This cam steps a rotary table. One turn moves the table 72° during 300° of rotation, then locks it for 60°. It works in either direction, and the table may never have play.

The table's axis crosses the cam's at right angles, 66 mm away and level with the cam's middle. Ten 20 mm rollers hang from the table on a 136 mm circle, with 0.02 mm of play on their pins. From the cam's axis, the table's underside is at 44 mm. The rollers reach from 43.9 down to 30.9 mm, and their 17 mm pin heads to 28.8 mm.

The shaft is 30 mm, with an 8 mm key standing 3 mm proud. Collars grip the cam's ends, wherever you put them. The chamber's radius is 44.5 mm.

At rest one roller pushes along the cam with 6.2 kN. It runs in oil at 45 rpm. We grind only flat and round faces. We need 400 a year.

To leave no play, rollers must always brace on the ribs between them. At rest two straddle a straight rib. Their facing sides are 2 × (68 × sin 18° − 10) = 22.03 mm apart, and the rib is 0.03 mm wider. That takes up 0.01 mm of play at each pin and adds 0.005 mm of preload. Idle flanks stand 0.1 mm clear, so the rollers can turn.

With one roller at the cam's middle, its neighbours' inner sides lie 30 mm out. A length of 80 mm keeps rib beside them. A diameter of 85 mm leaves 1.5 mm under the table. The groove floors, at a radius of 26.5 mm, clear the pin heads by 2.3 mm, and their rounded corners end below the rollers. Thin rib ends are cut back.

The 6.2 kN bears on a line 11 mm long, so the flanks must be hard. I turn 31CrMoV9, mill the grooves on five axes and nitride it. Nitriding distorts little, which matters on curved flanks that we can't grind. The bore and straight rib are ground.

CAD program (CadQuery, mm):

```python
"""Barrel cam."""

from math import cos, pi, radians, sin, sqrt
import cadquery as cq

SEAT = 0.02
STATIONS, ROLLERS, MOTION, RAMP = 5, 10, 300, 0.3
CAM_Y = -66
CAM_D, CAM_L, CAM_BORE = 85, 80, 30
TRACK_FLOOR, TRACK_CORNER, TRACK_PLAY = 26.5, 4, 0.1  # the play is at a roller's idle flank
TRACK_BRACE = SEAT / 2 + 0.005  # the working flank takes up a roller's play on its pin, and preloads it
HAND_OVER, BRACE_END = 3, 40  # table degrees from the cam's middle: a roller changes flank within the first, and bears up to the second
RIB_ENDS = [(196, 30, 26), (101, 20, 33), (-88, 20, -33)]  # thin rib ends are cut back: angle, diameter, floor
ROLLER_R = 68
ROLLER_D = 20
CAM_KEY = (8, 7, 63, 4, 0)


def stroke(t):
    """Share of a step at share t of its time: sine acceleration, steady speed, sine deceleration."""
    if t > 0.5:
        return 1 - stroke(1 - t)
    ramp = min(max(t, 0), RAMP)
    return ((ramp - RAMP / pi * sin(pi * ramp / RAMP)) / 2 + max(t - RAMP, 0)) / (1 - RAMP)


def table_angle(cam_angle):
    """Cam angle 0 is the middle of the dwell."""
    turns, rest = divmod(cam_angle, 360)
    return 360 / STATIONS * (turns + stroke((rest - (360 - MOTION) / 2) / MOTION))


def flank_gap(swing):
    """Between a flank and a roller that stands swing degrees from the cam's middle, counted positive if the flank is the one toward the middle.
    So rollers on both sides of the middle brace on the ribs between them at every angle; the preload builds and fades along a half wave."""
    braced = min(max(min(swing + HAND_OVER, BRACE_END + 2 * HAND_OVER - swing) / (2 * HAND_OVER), 0), 1)
    return TRACK_PLAY - (TRACK_PLAY + TRACK_BRACE) * sin(braced * pi / 2) ** 2


def track_flanks(side, angle, radius):
    """The two ends, along the cam, of all that a roller sweeps at this angle and radius."""
    ends = []
    for lag in (k / 4 for k in range(-200, 201)):
        swing = side * 180 / ROLLERS + table_angle(angle + lag)
        across = radius * sin(radians(lag)) - (ROLLER_R * cos(radians(swing)) + CAM_Y)
        for way in (-1, 1):
            half = ROLLER_D / 2 + flank_gap(-way * swing)
            if abs(across) < half:
                ends.append(ROLLER_R * sin(radians(swing)) + way * sqrt(half**2 - across**2))
    return min(ends), max(ends)


def track_section(side, angle):
    foot, top, bulge = TRACK_FLOOR + TRACK_CORNER, CAM_D / 2 + 0.5, 1 - sqrt(0.5)
    rows = [(r, *track_flanks(side, angle, r)) for r in (foot, foot + 2, (foot + top) / 2, top - 3, top)]
    _, near, far = rows[0]
    corner = TRACK_CORNER * (far - near) / ROLLER_D
    rows = [(TRACK_FLOOR + TRACK_CORNER * rise, near + corner * inset, far - corner * inset) for rise, inset in ((0, 1), (bulge, bulge))] + rows
    c, s = cos(radians(angle)), sin(radians(angle))
    low, high = ([cq.Vector(row[0] * c, -row[0] * s, row[k]) for row in rows] for k in (1, 2))
    curves = [cq.Edge.makeSpline(points) for points in (low[:3], low[2:], high[:1:-1], high[2::-1])]
    return cq.Wire.assembleEdges([*curves[:2], cq.Edge.makeLine(low[-1], high[-1]), *curves[2:], cq.Edge.makeLine(high[0], low[0])])


CAM_KEYWAY = CAM_BORE / 2 + CAM_KEY[1] - CAM_KEY[3] + 0.3

cam = (
    cq.Workplane("XY", origin=(0, 0, -CAM_L / 2))
    .circle(CAM_D / 2)
    .circle(CAM_BORE / 2)
    .extrude(CAM_L)
    .edges("%CIRCLE")
    .chamfer(0.5)
)
cam = cam.cut(cq.Workplane("XY").box(CAM_KEYWAY, CAM_KEY[0], CAM_L, centered=(False, True, True)))

# One track takes the even rollers and one the odd.
for side, angles in ((1, range(-252, 217, 6)), (-1, range(-144, 325, 6))):
    track = cq.Solid.makeLoft([track_section(side, angle) for angle in angles])
    cam = cam.cut(cq.Workplane(obj=track))

for angle, d, floor in RIB_ENDS:
    r = TRACK_FLOOR + 0.5 + d / 2
    place = (r * cos(radians(angle)), -r * sin(radians(angle)), floor)
    cam = cam.cut(cq.Workplane("XY", origin=place).circle(d / 2).extrude(CAM_L if floor > 0 else -CAM_L))

result = cam
```
